Three hundred of these are needed a year, two for each toy robot of 330 g. The part is the robot's flat sole when it walks and its wheel when it rolls. Take the middle of the sole as datum, with z up. A servo shaft comes down the centre with a two-armed nylon horn: outer face at z 3, hub 7 mm across and 4.2 mm high, arms 1.5 mm thick reaching 13.5 mm. An M2.5 button-head screw, its head 4.7 mm across and 1.4 mm high, enters from the sole. The ankle's underside is at z 7.8. The tyre is an O-ring of 58 mm bore and 4 mm cord, and must measure 68 mm over the tread when fitted. The servo stalls at 0.18 N m, and the whole weight can come on the sole's edge. Floors are smooth and dry.

A plain disc serves as both sole and wheel: 65 mm across and 7 mm thick, which leaves 0.8 mm under the ankle. It is printed in PLA on its sole, with a light filling.

The tyre groove's root is 60 mm across, so the 58 mm ring is stretched about 3 % and grips. The groove's centre is 3 mm above the sole, which leaves the rubber 1 mm off the floor when the foot is flat: the robot then turns on smooth plastic. The groove's upper flank slopes, to print without support.

The horn drops into a recess of its own shape with 0.1 mm of play, so its arms carry the torque and not the screw. The screw head is sunk 1.6 mm, 0.2 mm below the sole, with 1.4 mm of plastic between it and the horn. The roof of that counterbore is stepped, so that each printed line bridges from wall to wall.

The part in OpenSCAD (millimetres):

```openscad
// Foot. Origin in the middle of the sole.

$fn = 96;

LEAD_IN = 0.4;
LAYER = 0.2;
SERVO_H = 32.5;
HORN_D = 7;
HORN_WEB = 1;
HORN_REACH = 11.5;
HORN_TIP_D = 4;
HORN_TOP = SERVO_H + HORN_WEB;
// round a horn, and between it and its screw's head
HORN_PLAY = 0.1;
HORN_SKIN = 1.4;
// for an M2.5 button head
HORN_CLEAR_D = 2.9;
HORN_SINK_D = 5.3;
HORN_SINK = 1.6;
SOLE = -19;
TYRE_D = 68;
TYRE_CORD = 4;
TYRE_Z = 3;
FOOT_D = 65;
FOOT_T = 7;
GROOVE_SLOPE = 40;
FOOT_SERVO_Z = SOLE + HORN_SINK + HORN_SKIN + HORN_TOP;

ring = (TYRE_D - TYRE_CORD) / 2;
cord = TYRE_CORD / 2;
horn_seat = FOOT_SERVO_Z - HORN_TOP - SOLE;
eps = 0.01;

// A bore up from the sole.
module bore(d, depth) {
    translate([0, 0, -eps])
        cylinder(d = d, h = depth + eps);
}

// The lead-in chamfer of a bore that opens upwards at height z.
module mouth(d, z) {
    translate([0, 0, z - LEAD_IN - eps])
        cylinder(r1 = d / 2 - eps, r2 = d / 2 + LEAD_IN + eps, h = LEAD_IN + 2 * eps);
}

// Where a hole opens in a printed roof: a slot from wall to wall, then a square, so that every bead is a bridge.
module roof_steps(d, roof, span) {
    translate([-d / 2, -span / 2, roof - eps])
        cube([d, span, LAYER + eps]);
    translate([-d / 2, -d / 2, roof - eps])
        cube([d, d, 2 * LAYER + eps]);
}

module horn_outline(arms, play = 0) {
    root = HORN_D / 2 - 0.5 + play;
    tip = HORN_TIP_D / 2 + play;
    circle(HORN_D / 2 + play);
    for (i = [0 : arms - 1])
        rotate(i * 360 / arms) {
            polygon([[0, -root], [HORN_REACH, -tip], [HORN_REACH, tip], [0, root]]);
            translate([HORN_REACH, 0])
                circle(tip);
        }
}

// Tyre groove; its upper flank slopes, to print without support
module tyre_groove() {
    rotate_extrude($fn = 360)
        translate([ring, TYRE_Z]) {
            circle(cord, $fn = 96);
            rotate(GROOVE_SLOPE)
                square([2 * cord, cord]);
            translate([0, -cord])
                square([cord, 2 * cord]);
        }
}

difference() {
    cylinder(d = FOOT_D, h = FOOT_T, $fn = 360);
    tyre_groove();
    // Horn recess and the shaft's screw
    translate([0, 0, horn_seat])
        linear_extrude(FOOT_T)
            horn_outline(2, HORN_PLAY);
    mouth(HORN_D + 2 * HORN_PLAY, FOOT_T);
    bore(HORN_CLEAR_D, horn_seat + eps);
    bore(HORN_SINK_D, HORN_SINK);
    roof_steps(HORN_CLEAR_D, HORN_SINK, HORN_SINK_D);
}
```
